This pinion drives the output gear of a servo and is the most heavily loaded one in the train. Everything is measured from the end that carries its wheel.

- Output gear: hardened, 32 teeth, module 0.5, 20 degrees, shift -0.3, at 11.0 mm; face from 2.8 to 6.3 mm.
- Its own wheel: hardened steel, ground bore 6.50 mm, from 0.15 to 2.35 mm. The joint carries 0.50 N·m at stall.
- It turns on a fixed 2 mm pin, through a bronze liner 3.01 mm outside, which must stay in the pinion.
- A bronze flange faces the wheel end and should touch only the pinion.
- Free play at the output matters. 20,000 a year.

Twelve teeth follow from the centre distance: 44 less 32. A shift of +0.3 is just enough to avoid undercut. At stall they carry 0.443 / 0.003 = 148 N before friction, so the steel is 16MnCr5, case hardened to 60 HRC. Only 0.01 mm is taken off their thickness for backlash, because play here shows directly at the output.

The pinion is 6.3 mm long and hobbed from end to end. Over 2.35 mm the teeth are turned and ground down to 6.53 mm, and this serration presses into the wheel with 0.03 mm of interference. It stands 0.15 mm out of the wheel as the thrust face.

Hardening moves the bore, so that is ground afterwards to 3.00 mm, a 0.01 mm press on the liner. About 1 mm of steel remains between bore and tooth roots, enough to keep the stub's press from closing the liner much.

The part in FreeCAD (millimetres):

```python
"""Third pinion."""

import math
import FreeCAD as App
import Part
from FreeCAD import Vector

MODULE, TEETH, SHIFT = 0.5, 12, 0.3
BACKLASH = 0.01  # backlash comes off the teeth of each gear, least where the horn feels it most
PRESSURE_ANGLE = 20
TIP_RELIEF = 0.1  # off each blank's diameter, in modules
PRESS = 0.03
GEAR_CHAMFER, BORE_CHAMFER = 0.15, 0.1
LINER_D = 3
THIRD_WHEEL_T, THIRD_PINION_L, THIRD_BORE = 2.2, 6.3, 6.5
STUB_PROUD = 0.15  # a stub stands out of its wheel as a thrust face

ORIGIN, AXIS = Vector(0, 0, 0), Vector(0, 0, 1)


def polar(radius, angle):
    return Vector(radius * math.cos(angle), radius * math.sin(angle), 0)


def tip_d():
    return MODULE * (TEETH + 2 + 2 * SHIFT - TIP_RELIEF)


def toothed():
    """Involute outline with a tooth on +x, at full addendum, for a blank to trim."""
    pitch_r, alpha = MODULE * TEETH / 2, math.radians(PRESSURE_ANGLE)
    base_r, root_r = pitch_r * math.cos(alpha), pitch_r + MODULE * (SHIFT - 1.25)
    top_r = pitch_r + MODULE * (SHIFT + 1)
    thickness = MODULE * (math.pi / 2 + 2 * SHIFT * math.tan(alpha)) - BACKLASH

    def half_angle(r):
        phi = math.acos(min(base_r / r, 1))
        return thickness / 2 / pitch_r + math.tan(alpha) - alpha - math.tan(phi) + phi

    step = 2 * math.pi / TEETH
    radii = [base_r + (top_r - base_r) * (k / 4) ** 1.5 for k in range(5)]
    foot = half_angle(base_r)

    def flank(side):
        curve = Part.BSplineCurve()
        curve.interpolate([polar(r, side * half_angle(r)) for r in radii])
        return curve.toShape()

    def root_line(side):
        return Part.LineSegment(polar(root_r, side * foot), polar(base_r, side * foot)).toShape()

    tip = Part.Arc(*[polar(top_r, side * half_angle(top_r)) for side in (-1, 0, 1)]).toShape()
    root = Part.Arc(*[polar(root_r, angle) for angle in (foot, step / 2, step - foot)]).toShape()
    tooth = [root_line(-1), flank(-1), tip, flank(1), root_line(1), root]
    return Part.Face(Part.Wire([edge.rotated(ORIGIN, AXIS, 360 * k / TEETH) for k in range(TEETH) for edge in tooth]))


def turned(points):
    """Round piece from its half section (radius, z)."""
    section = [Vector(r, 0, z) for r, z in points]
    return Part.Face(Part.makePolygon(section + section[:1])).revolve(ORIGIN, AXIS, 360)


def bore_section(d, start, end, lead_in):
    """A through bore with a lead-in at each end."""
    r = d / 2
    return [(0, start), (r + lead_in, start), (r, start + lead_in), (r, end - lead_in), (r + lead_in, end), (0, end)]


def pinion_outline(length, stub_d, stub_l):
    """Outside of a pinion's blank as (radius, z), from the stub's end up."""
    r, c = tip_d() / 2, GEAR_CHAMFER
    foot = [(stub_d / 2 - c, 0), (stub_d / 2, c), (stub_d / 2, stub_l), (r, stub_l)]
    return [*foot, (r, length - c), (r - c, length)]


length = THIRD_PINION_L
blank = pinion_outline(length, THIRD_BORE + PRESS, THIRD_WHEEL_T + STUB_PROUD)

piece = turned([(0, 0), *blank, (0, length)])
piece = piece.rotated(ORIGIN, AXIS, 180 / TEETH)  # the seam falls in a gap between teeth
piece = piece.common(toothed().extrude(Vector(0, 0, length)))
piece = piece.cut(turned(bore_section(LINER_D, 0, length, BORE_CHAMFER)))

result = piece.removeSplitter()
Part.show(result)
```
